Our router spindle has a built-in induction motor, and this is the core of its stator. The motor must give 16.7 Nm on a rotor 75 mm across and 160 mm long. It has four poles and three phases, fed at up to 1,000 Hz.

The core sits in a water-cooled aluminium sleeve that takes its heat and its torque. The sleeve's bore is 120 mm and runs 192.7 mm forward from a shoulder of 117 mm bore, where the core's rear face stops. Both may run 50 K warmer than at assembly.

The winding has 40 turns a phase in two layers and carries 33 A at about 12 A/mm². Its wires go in from the bore one after another, with a 0.25 mm liner round each slot and a wedge to close it. We build 300 spindles a year.

At 1,000 Hz solid iron would overheat from eddy currents, so the core is a stack of 0.35 mm electrical steel sheets. A core takes about 160 / 0.35 = 457 of them, so 300 cores a year take 137,000. That many pay for a full die, which cuts all 24 slots in one stroke; punched slot by slot, they would take 3.3 million strokes a year.

The 76 mm bore leaves a 0.5 mm air gap, and the 160 mm length matches the rotor. 24 slots give two per pole and phase. Each holds 40 × 3 × 2 / 24 = 10 conductors of 2.75 mm², or 28 mm² of copper in a 70 mm² slot. The 2.8 mm mouth lets the wires in, and its lips hold the wedge.

The slots are 6 mm wide, which leaves teeth of 4.3 mm. A pole's six teeth count as 6 × 4.3 × 2/π = 16.4 mm of iron. The 8.5 mm behind the slots carries flux both ways, 17 mm, so neither saturates much before the other.

The outside is 120.1 mm. That 0.1 mm of shrink lasts until sleeve and core are 0.1 / (120 × 11.6e-6) = 72 K warmer.

The model, in FreeCAD:

```python
"""Stator core."""

import FreeCAD as App
import Part
from FreeCAD import Vector

STACK_L = 160
STATOR_D = 120
STATOR_SHRINK = 0.1
STATOR_BORE = 76
SLOTS, SLOT_W, SLOT_FROM, SLOT_TO, SLOT_MOUTH = 24, 6, 39.2, 51.5, 2.8

AXIS = Vector(0, 1, 0)


def stator_slot():
    """A slot along +x with a round bottom, and its mouth into the bore."""
    w, m = SLOT_W / 2, SLOT_MOUTH / 2
    x_in = STATOR_BORE / 2 - 1  # the mouth starts inside the bore
    x_round = SLOT_TO - w
    sides = Part.makePolygon([
        Vector(x_round, 0, -w),
        Vector(SLOT_FROM, 0, -w),
        Vector(SLOT_FROM, 0, -m),
        Vector(x_in, 0, -m),
        Vector(x_in, 0, m),
        Vector(SLOT_FROM, 0, m),
        Vector(SLOT_FROM, 0, w),
        Vector(x_round, 0, w),
    ])
    bottom = Part.Arc(Vector(x_round, 0, w), Vector(SLOT_TO, 0, 0), Vector(x_round, 0, -w))
    outline = Part.Wire(sides.Edges + [bottom.toShape()])
    return Part.Face(outline).extrude(AXIS * STACK_L)


piece = Part.makeCylinder((STATOR_D + STATOR_SHRINK) / 2, STACK_L, Vector(0, 0, 0), AXIS)
bore = Part.makeCylinder(STATOR_BORE / 2, STACK_L, Vector(0, 0, 0), AXIS)
piece = piece.cut(bore)

slot = stator_slot()
piece = piece.cut([slot.rotated(Vector(0, 0, 0), AXIS, i * 360 / SLOTS) for i in range(SLOTS)])

result = piece
Part.show(result)
```
